This is the outer half of a 60 mm right-hand mecanum wheel on a 0.45 kg toy car; 400,000 are needed a year. It meets the inner half at the wheel's middle plane, and together they hold ten fixed steel pins, 1.5 by 24 mm, centred every 36 degrees on a 24.3 mm radius and leaning 42 degrees from the axle, their outer ends anticlockwise as seen from outside. The rollers are 11.4 mm across and 18.6 mm long. On an 11.5 mm radius the inner half has five 2.3 mm holes, from 0 degrees, for 2 mm screws that reach 5 mm past the plane, and 3.1 mm locating holes at 36 and 180 degrees; a gate mark under 0.6 mm high lies at 6.5 mm and 0 degrees. A 2.6 mm screw clamps a 32.6 mm centre cap and this half to the axle's coupling. One wheel may take 44 N in a landing.

The skewed pins would need skewed holes, but this half has to hold only one end of each. So the ten lugs have pockets open towards the middle plane, which draw straight out of an ABS mould, and the other half closes them. The pockets are 0.02 mm under the pin's size: they pinch the pins, and the rollers stay put while the wheel is closed. The lug faces leave each roller 0.2 mm at its end, and the lug tips stop at 28.8 mm, inside the tread.

A drum with a 1.3 mm wall joins the lugs to a 1 mm floor and leaves a recess for the cap. Five bosses take the screws in 1.6 mm pilots. Two pegs, 5.5 mm long and tapered, find the inner half before the pins do, so nobody has to aim ten pins at once. A dimple 0.6 mm deep clears the gate mark, and the floors meet flat.

CAD program (FreeCAD, mm):

```python
"""Outer hub RH."""

from math import cos, radians, sin, tan
import FreeCAD as App
import Part
from FreeCAD import Vector

WALL, DRAFT, RIB_DRAFT = 1.3, 1, 0.6
RUN = 0.2  # play of a moulded bearing, on the diameter
PILOT_2 = 1.6
BOSS_2 = 4.4
GRIP_2 = 5.5
CLEAR_26 = 2.9
ROLLERS, ROLLER_ANGLE, ROLLER_CIRCLE = 10, 42, 24.3
SLEEVE_D = 11.4
SLEEVE_LENGTH = 16.6
FLANGE_T = 1
ROLLER_PIN_D, ROLLER_PIN_LENGTH = 1.5, 24
OUTER_PIN_SEAT = (-0.02, 0.3)
HUB_HALF, PLATE_Z, RIM_Z, HUB_R, BAND_R, BAND_Z = 12, 9.7, 10.9, 24.6, 23.2, 6
RECESS_R, LUG_R, LUG_TIP_R, LUG_TIP_Z = 16.7, 3.2, 28.8, 7.6
LUG_FACE = SLEEVE_LENGTH / 2 + FLANGE_T + RUN
LUG_PLAN = [(19, 0.8), (24.2, 0.8), (28.2, 6), (26.7, 9.7), (23.3, 12), (19, 12)]
HUB_SCREWS, HUB_SCREW_R, PEG_D, PEG_H, PEG_ANGLES = 5, 11.5, 3, 5.5, (36, 180)
FLUTE = [(-4.3, 12.2), (-3.9, 9.8), (-1.4, 9.8), (1.4, 12.2)]  # the side plate dips between two lugs
FLUTE_BACK = [(-5.4, 10.8), (-5.2, 8.5), (-0.7, 8.5), (1.5, 10.8)]
HUB_FLOOR = 1
HUB_GATE_R, DIMPLE_D, DIMPLE_DEPTH = 6.5, 2.6, 0.6  # a dimple in the outer half's floor clears the vestige of the inner half's gate

ORIGIN, X_AXIS, Z_AXIS = Vector(0, 0, 0), Vector(1, 0, 0), Vector(0, 0, 1)


def polar(length, angle):
    return Vector(length * cos(radians(angle)), length * sin(radians(angle)), 0)


def at_roller(shape):
    """A shape drawn about z, moved onto the first roller's axis."""
    placement = App.Placement(Vector(ROLLER_CIRCLE, 0, 0), App.Rotation(X_AXIS, -ROLLER_ANGLE))
    return shape.transformed(placement.toMatrix())


def around(shape):
    """One copy of a shape for each roller."""
    return [shape.rotated(ORIGIN, Z_AXIS, i * 360 / ROLLERS) for i in range(ROLLERS)]


def lean(height, draft=DRAFT):
    return abs(height) * tan(radians(draft))


def outline(points):
    """A flat face through points."""
    return Part.Face(Part.makePolygon([*points, points[0]]))


def drafted(points, root, tip, draft=DRAFT):
    """A convex, anticlockwise plan extruded from height root to height tip, narrowing by the draft."""
    base = [Vector(x, y, root) for x, y in points]
    end = []
    for before, corner, after in zip([base[-1], *base[:-1]], base, [*base[1:], base[0]]):
        u = (corner - before).normalize()
        v = (after - corner).normalize()
        inward = (v - u) * (lean(tip - root, draft) / u.cross(v).z)
        end.append(corner + inward + Vector(0, 0, tip - root))
    faces = [outline(base), outline(end)]
    for i in range(len(base)):
        faces.append(outline([base[i - 1], base[i], end[i], end[i - 1]]))
    return Part.Solid(Part.Shell(faces))


def post(d, root, tip, draft=RIB_DRAFT):
    """A round boss or core pin, d across at its tip."""
    return Part.makeCone(d / 2 + lean(tip - root, draft), d / 2, tip - root, Vector(0, 0, root))


def pilot(d, mouth, floor):
    """The cored hole for a tapping screw, d across half way down."""
    return post(d - lean(floor - mouth, RIB_DRAFT), mouth, floor)


def turned(points):
    """A section of (radius, height) revolved about z."""
    return outline([Vector(r, 0, z) for r, z in points]).revolve(ORIGIN, Z_AXIS, 360)


def across(points, x0, x1):
    """A side view of (y, z) extruded along x."""
    return outline([Vector(x0, y, z) for y, z in points]).extrude(Vector(x1 - x0, 0, 0))


def u_section(r, depth, flare, z):
    """A round bottom of radius r that opens towards +y, its sides flared, at height z."""
    x, y = r * cos(radians(flare)), -r * sin(radians(flare))
    left, right = Vector(-x, y, z), Vector(x, y, z)
    arc = Part.Arc(left, Vector(0, -r, z), right).toShape()
    sides = Part.makePolygon([
        right,
        Vector(x + lean(depth, flare), y + depth, z),
        Vector(-x - lean(depth, flare), y + depth, z),
        left,
    ])
    return Part.Wire([arc, *sides.Edges])


def u_bar(r, depth, flare, z0, z1):
    return Part.Face(u_section(r, depth, flare, z0)).extrude(Vector(0, 0, z1 - z0))


def beyond_hub_face():
    """All that lies outside a hub's domed face, which rolls over into the lugs' tips."""
    far = 2 * LUG_TIP_R
    inner = Vector(RECESS_R + 1.5, 0, HUB_HALF)
    start = Vector(HUB_R + 1, 0, RIM_Z)
    end = Vector(LUG_TIP_R, 0, LUG_TIP_Z)
    # the tip's arc leaves the dome at a tangent
    normal = (start - inner).cross(Vector(0, 1, 0)).normalize()
    chord = end - start
    radius = chord.dot(chord) / (2 * chord.dot(normal))
    centre = start + normal * radius
    middle = centre + ((start - centre) + (end - centre)).normalize() * abs(radius)
    dome = Part.LineSegment(inner, start).toShape()
    tip = Part.Arc(start, middle, end).toShape()
    rest = Part.makePolygon([end, Vector(far, 0, LUG_TIP_Z), Vector(far, 0, far), Vector(RECESS_R + 1.5, 0, far), inner])
    section = Part.Face(Part.Wire([dome, tip, *rest.Edges]))
    return section.revolve(ORIGIN, Z_AXIS, 360)


def hub_rim(play, lead_in):
    """Drum, side plate and ten lugs of a right-hand hub half, from the wheel's middle plane outward."""
    band = turned([(BAND_R + lean(PLATE_Z - BAND_Z), BAND_Z), (HUB_R - lean(PLATE_Z - BAND_Z), BAND_Z), (HUB_R, PLATE_Z), (BAND_R, PLATE_Z)])
    pocket = at_roller(u_bar(SLEEVE_D / 2 + 2 * RUN, SLEEVE_D, 2, -LUG_FACE, LUG_FACE))
    band = band.cut(around(pocket))

    lug = drafted(LUG_PLAN, HUB_HALF, 0)
    corners = [e for e in lug.Edges if abs(e.CenterOfMass.z - HUB_HALF / 2) < 1 and e.CenterOfMass.x > BAND_R]
    lug = lug.makeFillet(2.5, corners)
    lug_body = u_bar(LUG_R, HUB_HALF + LUG_R, 2, LUG_FACE, LUG_FACE + HUB_HALF)
    lug = lug.common(at_roller(lug_body.rotated(ORIGIN, Z_AXIS, 180)))

    # open towards the middle plane, so that the other half traps the pin
    pin_end, r = ROLLER_PIN_LENGTH / 2 + 0.05, (ROLLER_PIN_D + play) / 2
    pin_seat = u_bar(r, 2 * LUG_R, 2, LUG_FACE - 0.5, pin_end)
    mouth = Part.makeLoft([u_section(r + lead_in - depth, 2 * LUG_R, 2, LUG_FACE + depth) for depth in (-0.1, lead_in + 0.1)], True, True)
    pin_seat = at_roller(pin_seat.fuse(mouth).removeSplitter())
    end_wall = pin_end * sin(radians(ROLLER_ANGLE)) + ROLLER_PIN_D / 2 * cos(radians(ROLLER_ANGLE))
    pin_seat = pin_seat.cut(across([(end_wall - 0.05, HUB_HALF), (end_wall + 0.1, 0), (HUB_R, 0), (HUB_R, HUB_HALF)], 0, LUG_TIP_R))

    drum = RECESS_R - lean(HUB_HALF)
    rim = turned([(0, 0), (drum + WALL, 0), (RECESS_R + WALL, HUB_HALF - WALL - 0.1), (BAND_R - 0.5, PLATE_Z), (HUB_R, PLATE_Z), (HUB_R, HUB_HALF),
                  (RECESS_R + 0.9, HUB_HALF), (RECESS_R, HUB_HALF - 0.9), (drum, HUB_FLOOR), (0, HUB_FLOOR)])
    rim = rim.fuse(band).removeSplitter()
    rim = rim.fuse(around(across(FLUTE_BACK, RECESS_R + 0.5, BAND_R + 0.3))).removeSplitter()
    rim = rim.fuse(around(lug)).removeSplitter()
    rim = rim.cut(around(pin_seat)).removeSplitter()
    rim = rim.cut(around(across(FLUTE, RECESS_R - 2, 2 * LUG_TIP_R))).removeSplitter()
    return rim.cut(beyond_hub_face()).removeSplitter()


hub = hub_rim(*OUTER_PIN_SEAT)

screws = [polar(HUB_SCREW_R, i * 360 / HUB_SCREWS) for i in range(HUB_SCREWS)]
boss = post(BOSS_2, HUB_FLOOR, GRIP_2 + 1.1)
hub = hub.fuse([boss.translated(p) for p in screws]).removeSplitter()
screw_hole = pilot(PILOT_2, 0, GRIP_2 + 0.1)
hub = hub.cut([screw_hole.translated(p) for p in screws])

# these find the inner half before the pins do
peg = turned([(0, 0), (PEG_D / 2, 0), (PEG_D / 2 - 0.07, 1 - PEG_H), (PEG_D / 2 - 0.55, -PEG_H), (0, -PEG_H)])
hub = hub.fuse([peg.translated(polar(HUB_SCREW_R, a)) for a in PEG_ANGLES]).removeSplitter()

hub = hub.cut(Part.makeCylinder(CLEAR_26 / 2, HUB_FLOOR))

gate = Vector(HUB_GATE_R, 0, 0)
hub = hub.fuse(post(DIMPLE_D + WALL, HUB_FLOOR, HUB_FLOOR + DIMPLE_DEPTH, 30).translated(gate)).removeSplitter()
hub = hub.cut(post(DIMPLE_D, 0, DIMPLE_DEPTH, 10).translated(gate))

result = hub.removeSplitter()
Part.show(result)
```
